Job: form one of the two pivots of a robot's wrist, and house the input shaft that drives the tool flange through the same axis. Datum is the wrist's mounting face, positive outward.
- Wrist: 40 bore, four M3 threads on a 46 circle.
- Pivot bearing 55 × 72 × 9, from 6 to 15; its outer ring floats in the forearm, so its inner ring must be fixed here. It is fitted on the bench.
- Input shaft: two bearings 10 × 22 × 6, from 4.5 to 16.5, and a 13 collar for a seal of 13 × 19 × 3 at 18 to 21.
- A bevel pinion, 18 across, turns inside, below 4.2.
- The belt pulley's rim starts at 20; inside a diameter of 73 it stands back to 22.
- Grease inside must stay in; liquid gasket seals the sleeve's face on the wrist.
- Loads: about 100 N from wrist and payload, and 70 N of belt pull.
- 3,000 a year.

Two sets of bearings share one axis here, so their seats must be true to each other. The sleeve is turned from C45 with both seats cut in one chucking, then blackened.

A short 39.96 nose centres it in the wrist's 40 bore. The outside seat is 55.01, a light press. The pivot bearing goes on from the wrist's side up to a 59 collar at 15, so it can be pressed on before the sleeve is fitted.

Inside, a 21.99 bore takes both input bearings against a shoulder at 16.5. Below them it widens to 24, clear of the pinion. The seal sits in a 26 nose that ends at 21, 1 short of the pulley's web, while the collar stops at 18, 4 short of it.

Four M3 screws pass lengthwise between the two seats. Their heads sink into 3.5 deep counterbores.

CAD program (CadQuery, mm):

```python
"""Pivot sleeve. z counts outward from the wrist's middle: the wrist's mounting face, the brief's datum, lies at z = 59."""

import cadquery as cq

CLEAR = {3: 3.4, 4: 4.5, 5: 5.5, 6: 6.6, 8: 9, 10: 11, 16: 18}
LEAD = 0.5  # lead-in chamfers
PLAY = 0.04  # off a pilot that slips into its seat
TIGHT = 0.01  # off a seat into which a bearing is pressed, K7, or on a shaft, k5

PIVOT_BEARING, PIVOT_Y = (55, 72, 9), 65  # 6811
TRANSFER_BEARING = (10, 22, 6)
SLEEVE_Y, BEVEL_ROOM, SLEEVE_PCD = 59, 40, 46
INPUT_BEARING, INPUT_BEARING_Y, SLEEVE_TOP, SLEEVE_SINK = TRANSFER_BEARING, 63.5, 77, 3.5  # z counts from the wrist's middle
PIVOT_SEAT, PIVOT_COLLAR_Y = PIVOT_BEARING[0] + TIGHT, PIVOT_Y + PIVOT_BEARING[2]  # the bearing is pressed on up to this collar, on the bench
INPUT_COLLAR_Y = INPUT_BEARING_Y + 2 * INPUT_BEARING[2]
INPUT_SEAL, SEAL_SHOULDER, SLEEVE_NOSE = (13, 19, 3), 17, 26  # the seal lies in the sleeve's nose, and runs on the shaft's collar
NOSE_END = SLEEVE_TOP + INPUT_SEAL[2]

# corners (diameter, height)
PIVOT_SLEEVE = [
    (33, SLEEVE_Y - 2),
    (BEVEL_ROOM - 0.6, SLEEVE_Y - 2),
    (BEVEL_ROOM - PLAY, SLEEVE_Y - 1.7),
    (BEVEL_ROOM - PLAY, SLEEVE_Y),
    (PIVOT_BEARING[0] - 1, SLEEVE_Y),
    (PIVOT_SEAT, SLEEVE_Y + LEAD),
    (PIVOT_SEAT, PIVOT_COLLAR_Y),
    (59, PIVOT_COLLAR_Y),
    (59, SLEEVE_TOP),
    (SLEEVE_NOSE, SLEEVE_TOP),
    (SLEEVE_NOSE, NOSE_END),
    (INPUT_SEAL[1] + 0.6, NOSE_END),
    (INPUT_SEAL[1], NOSE_END - 0.3),
    (INPUT_SEAL[1], SLEEVE_TOP),
    (SEAL_SHOULDER, SLEEVE_TOP),
    (SEAL_SHOULDER, INPUT_COLLAR_Y),
    (INPUT_BEARING[1] - TIGHT, INPUT_COLLAR_Y),
    (INPUT_BEARING[1] - TIGHT, INPUT_BEARING_Y),
    (24, INPUT_BEARING_Y - 1.5),
    (24, SLEEVE_Y + 0.5),
    (33, SLEEVE_Y + 0.5),
]

result = (
    cq.Workplane("XZ")
    .polyline([(d / 2, z) for d, z in PIVOT_SLEEVE])
    .close()
    .revolve(360, (0, 0, 0), (0, 1, 0))
    # screws and their counterbores
    .copyWorkplane(cq.Workplane("XY", origin=(0, 0, SLEEVE_TOP)))
    .polarArray(SLEEVE_PCD / 2, 45, 360, 4)
    .cboreHole(CLEAR[3], 6, SLEEVE_SINK)
)
```
